The horizontal beam of a spraying robot has a 32 mm wide mouth along its front, with a belt and a guide rail inside that must be shielded from glue spray. Take lengths from the drive pulley's axis and depths forward from the beam's mounting datum. The mouth runs from 30 to 905. End blocks beyond it offer seats at depth 51, with M3 threads at 19.5 and 915.5, 6 mm either side of the middle. A carriage travels the full length and passes around the shield: its trough is 35 wide, with its floor at depth 50 and its rim at 54. A rubber wiper on each end of the carriage has a slot 32 wide, and rubs on the shield's back at depth 51 and on both its edges. Nothing can support the shield between the end blocks. One per machine, 60 a year.

The shield has to cross 875 mm unsupported inside a trough only 4 mm deep. A flat strip of 2 mm 5052-H32 fits: it fills depths 51 to 53, with 1 mm to the trough's floor, 1 mm to its rim and 1.5 mm at each edge.

It is 32 wide, as wide as the mouth and the wipers' slots. Since the beam faces forward, the strip stands on edge, and its own weight bends it across the 32 mm: about 0.03 mm at mid-span. Lying flat it would sag by at least 1.7 mm, even with its ends held rigidly, and bear down on the wipers.

At 907 long it laps each end block by 16 mm. Two 3.4 mm holes at each end keep it from turning. It is laser cut and black anodised, and its long edges are broken by 0.2, as hands meet them in cleaning.

CAD program (FreeCAD, mm):

```python
"""X cover strip. x runs from the drive pulley's axis, and z is the depth forward, so the strip lies flat here."""

import FreeCAD as App
import Part
from FreeCAD import Vector

CLEAR = {3: 3.4, 4: 4.5, 5: 5.5, 6: 6.6, 8: 9}
EDGE_BREAK = 0.2  # brushed onto the cut edges that hands meet, where a piece is too large for the tumbler
STRIP_WIDTH = 32
LENGTH = 875
STRIP_Z = (51, 53)
STRIP_LAP = 16
STRIP_SCREW = (10.5, 6)
AXIS_IN = 30


def both(value, middle=0):
    return middle - value, middle + value


def break_edges(sheet, t, size):
    """Breaks the outline of a sheet on both sides, but for round holes. Size 0 leaves it as the laser cuts it."""
    if not size:
        return sheet
    rims = [e for e in sheet.Edges if e.BoundBox.ZLength < t / 2 and len(e.Vertexes) == 2]
    return sheet.makeChamfer(size, rims)


def strip_holes(length, z):
    return [Vector(x, y, z)
            for x in both(length / 2 + STRIP_SCREW[0], AXIS_IN + length / 2)
            for y in both(STRIP_SCREW[1])]


def cover_strip(length, width):
    """Shields belt and rail from the spray and from drips; the carriage passes under it."""
    t = STRIP_Z[1] - STRIP_Z[0]
    strip = Part.makeBox(length + 2 * STRIP_LAP, width, t,
                         Vector(AXIS_IN - STRIP_LAP, -width / 2, STRIP_Z[0]))
    strip = strip.makeFillet(2, [e for e in strip.Edges if e.BoundBox.ZLength > t / 2])
    holes = [Part.makeCylinder(CLEAR[3] / 2, STRIP_Z[1], p) for p in strip_holes(length, 0)]
    return strip.cut(holes)


edge_break = EDGE_BREAK

strip = cover_strip(LENGTH, STRIP_WIDTH)
result = break_edges(strip, STRIP_Z[1] - STRIP_Z[0], edge_break)
Part.show(result)
```
